This contact joins a 6 mm plug pin to a copper wire at 32 A; 300,000 a year. Measure from its terminal end.

The pin comes in from the front, its tip as far as 24 mm. A plastic lip at 54.4 mm stops the contact from sliding out, with about 40 N on it. The chamber round it is 9.3 mm across at the lip and 10.6 mm at 17.5 mm. The pocket that holds the terminal end narrows to 10.4 mm, and a ledge 3.8 mm from the axis, 5 mm high, must keep the contact from turning.

A steel spring band, 7 mm wide and 0.3 mm thick, squeezes the front onto the pin; it sits between 45.8 and 52.8 mm. Wires of 2.5 to 10 mm², stripped 12 to 14 mm, enter 1.5 mm off the pin's axis. Two M4 screws clamp them from the opposite side, at 4 and 10 mm. Seen from the front, the ledge lies a quarter turn anticlockwise from the screws.

Grip, web and terminal come from one brass C360 bar, turned, so no joint between them carries current. The pillar stays at the bar's 10 mm.

The front is a tube 8.8 mm across with a bore reamed to 6 mm and a 0.9 mm lead-in. Two crossed slits, 0.4 mm wide and 30.5 mm long, make four fingers and run past the pin's tip. A groove 0.3 mm deep holds the band flush. Under it about 23 mm² of brass remains: 32/23 = 1.4 A/mm².

The wire bore is 5 mm across and 14 mm deep. Its 1.5 mm offset leaves 5 + 1.5 − 2.5 = 4 mm of thread for each screw, one diameter.

A flat 1.4 mm deep meets the ledge with 0.2 mm of play. At 54 mm long, the sleeve can slide 0.4 mm and find its pin.

The part in CadQuery (millimetres):

```python
"""Phase sleeve."""

from math import radians, tan
import cadquery as cq

PHASE_PIN, EARTH_PIN = 6, 8
FACE = 3
FLOOR = FACE + 46  # room for a shroud 45 long
SLEEVE_FRONT = {PHASE_PIN: 18, EARTH_PIN: 12.5}  # earth makes first
SLEEVE_END, FLOAT = 72, 0.2
TUBE, GROOVE, PILLAR, EDGE, LEAD_IN = 2.8, 2.2, 4, 0.2, 0.9
SLIT, SLIT_END = 0.4, FLOOR - 0.5  # the slits run past the pin's tip
REAM, POINT, WIRE_POINT = 0.2, tan(radians(20)) / 2, tan(radians(31)) / 2  # stock for the reamer; drill points over their diameter
BAND_AT = 1.2
BAND_WIDE = 7
WIRE_D, WIRE_DEEP, WIRE_LEAD = 5, 14, 0.4  # pillar terminal of IEC 60309-1 for 2.5 to 10 mm2
WIRE_OFF = 1.5  # off centre, which leaves the screws one diameter of thread
FLAT, FLAT_LONG = 1.4, 6  # a flat keys the pillar in the cover
CLAMP_D = 4
CLAMPS = (4, 10)


def turned(*profile):
    """A round body from (radius, depth) corners."""
    return (
        cq.Workplane("XZ")
        .polyline([(r, -depth) for r, depth in profile])
        .close()
        .revolve(360, (0, 0, 0), (0, 1, 0))
    )


pin = PHASE_PIN

long, pillar = SLEEVE_END - SLEEVE_FRONT[pin], (pin + PILLAR) / 2
body = (
    cq.Workplane("XY")
    .circle(pillar)
    .extrude(SLEEVE_END - FLOOR)
    .union(cq.Workplane("XY").circle((pin + TUBE) / 2).extrude(long))
    .faces(">Z")
    .edges()
    .chamfer(EDGE)
)

band = (
    cq.Workplane("XY")
    .workplane(offset=long - BAND_AT + FLOAT / 2)
    .circle(pin)
    .circle((pin + GROOVE) / 2)
    .extrude(-BAND_WIDE - FLOAT)
)

reamed, drill = FLOOR - SLEEVE_FRONT[pin], pin - REAM
socket = turned(
    (0, 0), (pin / 2 + LEAD_IN, 0), (pin / 2, LEAD_IN), (pin / 2, reamed), (drill / 2, reamed),
    (drill / 2, reamed + 1), (0, reamed + 1 + POINT * drill),
).translate((0, 0, long))
slit_tall = 2 * (SLIT_END - SLEEVE_FRONT[pin])
slits = (
    cq.Workplane("XY")
    .box(SLIT, 3 * pin, slit_tall)
    .union(cq.Workplane("XY").box(3 * pin, SLIT, slit_tall))
    .translate((0, 0, long))
)

wire = turned(
    (0, 0), (WIRE_D / 2 + WIRE_LEAD, 0), (WIRE_D / 2, -WIRE_LEAD), (WIRE_D / 2, -WIRE_DEEP),
    (0, -WIRE_DEEP - WIRE_POINT * WIRE_D),
).translate((-WIRE_OFF, 0, 0))
clamps = (
    cq.Workplane("YZ")
    .workplane(offset=-WIRE_OFF)
    .pushPoints([(0, z) for z in CLAMPS])
    .circle(CLAMP_D / 2)
    .extrude(2 * pillar)
)
flat = (
    cq.Workplane("XY")
    .box(2 * pillar, pillar, FLAT_LONG, centered=(True, False, False))
    .translate((0, pillar - FLAT, 0))
)

result = body.cut(band).cut(socket).cut(slits).cut(wire).cut(clamps).cut(flat)
```
